This is the floor of a six-armed drone's hub. It ties the arm roots together from below and carries the power electronics.

Datum: hub centre; arms every 60 degrees from +x, nose toward -y; z = 0 is the roots' underside.

- Each root starts at radius 100, is 44 mm wide over its bosses, and has M4 bolts at radii 108 and 146 and 4 mm locating pips, 1.6 high, at radius 127, all 17.5 mm to either side of the arm's line.
- Leg heads fill the space beyond radius 162. Under the plate, the tank lies 12 mm below z = 0.
- Circuit board: four M3 posts at (±54, ±31).
- Cables drop through sealed 14 mm grommets at radius 96, at 30, 210 and 330 degrees.
- Two battery leads leave toward -y; their clips take M4 screws at (±20, -120).
- A foam-edged cover seals along the rim.

In flight each root pulls outward with up to 1.4 kN. Damp must drain. 2,000 a year.

Six outward pulls balance through a flat sheet, so the part is a star: a round waist of radius 113 and a stub 55 mm wide for each root. The stubs end at 157.5, clear of the leg heads.

I use 1.9 mm 6061-T6, laser-cut and anodised. Across the outer bolt holes 44 mm of width remains, or 84 mm², so 1.4 kN gives 17 MPa. The sheet is also thick enough for self-clinching nuts, which let every bolt be driven from above although the tank leaves no room for a spanner.

The 5.4 mm holes are for M4 nuts and the 4.2 mm ones at the board for clinched standoffs. Holes of 4.2 mm take the roots' pips and set each arm's direction before bolting.

Between the front stubs the plate runs out to y = -127, 90 mm wide, to carry the lead clips. A 3 mm hole at (0, 95) drains and vents the hub.

The part in build123d (millimetres):

```python
"""Lower plate. Here z = 0 is its own underside; the roots stand on its top, at z = 1.9."""

import math
from build123d import *

ARMS = 6
ARM_ANGLES = [k * 360 / ARMS for k in range(ARMS)]
CLINCH_HOLE, CLINCH_M4_HOLE = 4.2, 5.4  # M3 and M4 self-clinching nuts and standoffs
SHEET = 1.9
STAR_REACH, STAR_HALF, STAR_WAIST = 157.5, 27.5, 113
HUB_BOLT_R = (108, 146)
BOLT_Y = 17.5
SHELL_SCREW_R = 127
LEAD_X = 10
LEAD_CLIP_REACH = 10
LEAD_CLIP_Y = -120
APRON_Y = -127
APRON_HALF = 45
LEAD_CLIP_SCREWS = [(side * (LEAD_X + LEAD_CLIP_REACH), LEAD_CLIP_Y) for side in (-1, 1)]
GROMMET_HOLE = 14
GROMMET_R, GROMMET_ANGLES = 96, (30, 210, 330)
BOARD_HOLES = [(54, 31), (-54, 31), (-54, -31), (54, -31)]
PIP_HOLE = 4.2


def polar(radius, degrees, across=0.0):
    """The point that lies `radius` out along a ray and `across` to its left."""
    c, s = math.cos(math.radians(degrees)), math.sin(math.radians(degrees))
    return (radius * c - across * s, radius * s + across * c)


def bolt_places(radii):
    return [(r, y) for r in radii for y in (-BOLT_Y, BOLT_Y)]


HUB_BOLTS = [polar(r, a, y) for a in ARM_ANGLES for r, y in bolt_places(HUB_BOLT_R)]
HUB_PIPS = [polar(r, a, y) for a in ARM_ANGLES for r, y in bolt_places([SHELL_SCREW_R])]
GROMMETS = [polar(GROMMET_R, a) for a in GROMMET_ANGLES]


def star(inset=0.0):
    """The hub in plan: a round waist with a stub for each arm."""
    with BuildSketch() as sketch:
        Circle(STAR_WAIST - inset)
        with PolarLocations(0, ARMS):
            Rectangle(STAR_REACH - inset, 2 * (STAR_HALF - inset), align=(Align.MIN, Align.CENTER))
        fillet([v for v in sketch.vertices() if math.hypot(v.X, v.Y) > STAR_WAIST + 10], 8 - inset)
        fillet([v for v in sketch.vertices() if abs(math.hypot(v.X, v.Y) - STAR_WAIST + inset) < 0.01], 10 + inset)
    return sketch.sketch


def drilled(blank, *holes):
    """A sketch with rows of holes, each row (diameter, places)."""
    with BuildSketch() as sketch:
        add(blank)
        for diameter, places in holes:
            with Locations(*places):
                Circle(diameter / 2, mode=Mode.SUBTRACT)
    return sketch.sketch


with BuildSketch() as blank:
    add(star())
    Rectangle(2 * APRON_HALF, -APRON_Y, align=(Align.CENTER, Align.MAX))  # between the front stubs, for the battery leads' clips
with BuildPart() as plate:
    extrude(drilled(blank.sketch, (CLINCH_M4_HOLE, HUB_BOLTS + LEAD_CLIP_SCREWS), (PIP_HOLE, HUB_PIPS), (GROMMET_HOLE, GROMMETS), (CLINCH_HOLE, BOARD_HOLES), (3, [(0, 95)])), SHEET)  # the last hole drains and vents the hub

result = plate.part
```
